We need the sensing element of a gas regulator: it closes the outlet chamber at the top and moves with outlet pressure.

Its rim lies in a 57.2 mm nest, on a ledge that is flat from 53.6 mm diameter outwards. A clamp ring pinches it between 53.6 and 54.6 mm with about 20 kN. From there in to 50 mm the rim is held flat. In the middle a steel plate, flat to 31.4 mm diameter, rests on top, and a 3.85 mm poppet pin touches from below. At rest the middle stands 0.5 mm above the rim; it moves 0.8 mm down and 0.5 mm up.

Outlet pressure is up to 6.9 bar, or 17.2 if the valve leaks. To hold drift at 0.5 bar, the effective area must be at least 920 mm².

Argon, helium, nitrogen and oxygen touch the underside, with no rubber, grease or metal rougher than Ra 0.4 µm, at −26 to 74 °C. Yearly need: 1,000.

With no rubber allowed, a sliding piston has no seal, so a metal foil clamped at its rim does the sensing. It is blanked and pressed from C-22 strip, 0.18 mm thick and cold-rolled to a yield of at least 1,200 MPa. Strip this hard takes only a shallow form.

The free ring between plate and rim is 9.3 mm wide. Formed as a plain cone, it would stretch by (1.0² − 0.5²) / (2 × 9.3²) = 0.4% in the upward stroke, some 900 MPa before any bending. One shallow arch, from 32 to 49.2 mm diameter, gives the movement by flexing instead.

The arch rises away from the gas, so pressure puts it in tension. With its radius of about 15.8 mm, 17.2 bar gives 1.72 × 15.8 / 0.18 = 150 MPa. Corners of 2.5 mm lead into the flats.

The outside is 57 mm, for the nest. I estimate the effective area at 1,160 mm².

CAD program (CadQuery, mm):

```python
"""Regulator diaphragm."""

import math

import cadquery as cq

DIAPHRAGM_D, DIAPHRAGM_T, DIAPHRAGM_RISE, WAVE_IN, WAVE_OUT, WAVE_H = 57, 0.18, 0.5, 32, 49.2, 0.6
BEND_R = 2.5  # underside radius where the wave meets the flats

inner, outer = (WAVE_IN / 2, DIAPHRAGM_RISE), (WAVE_OUT / 2, 0)

# one convolution arches away from the gas, which loads it in tension
dx, dz = outer[0] - inner[0], outer[1] - inner[1]
chord = math.hypot(dx, dz)
wave_r = (chord**2 / 4 + WAVE_H**2) / (2 * WAVE_H)
wave_x = (inner[0] + outer[0]) / 2 + dz / chord * (wave_r - WAVE_H)
wave_z = (inner[1] + outer[1]) / 2 - dx / chord * (wave_r - WAVE_H)


def foil_line(height):
    """Points where the lines and arcs meet, at a height above the underside."""
    reach = wave_r + BEND_R
    scale = (wave_r + height) / reach
    rise_in = DIAPHRAGM_RISE + BEND_R - wave_z
    rise_out = BEND_R - wave_z
    run_in = math.sqrt(reach**2 - rise_in**2)
    run_out = math.sqrt(reach**2 - rise_out**2)
    return [
        (0, DIAPHRAGM_RISE + height),
        (wave_x - run_in, DIAPHRAGM_RISE + height),
        (wave_x - run_in * scale, wave_z + rise_in * scale),
        (wave_x + run_out * scale, wave_z + rise_out * scale),
        (wave_x + run_out, height),
        (DIAPHRAGM_D / 2, height),
    ]


under = foil_line(0)
upper = foil_line(DIAPHRAGM_T)

diaphragm = (
    cq.Workplane("XZ")
    .moveTo(*under[0])
    .lineTo(*under[1])
    .tangentArcPoint(under[2], relative=False)
    .tangentArcPoint(under[3], relative=False)
    .tangentArcPoint(under[4], relative=False)
    .lineTo(*under[5])
    .lineTo(*upper[5])
    .lineTo(*upper[4])
    .tangentArcPoint(upper[3], relative=False)
    .tangentArcPoint(upper[2], relative=False)
    .tangentArcPoint(upper[1], relative=False)
    .lineTo(*upper[0])
    .close()
    .revolve(360, (0, 0, 0), (0, 1, 0))
)

result = diaphragm
```
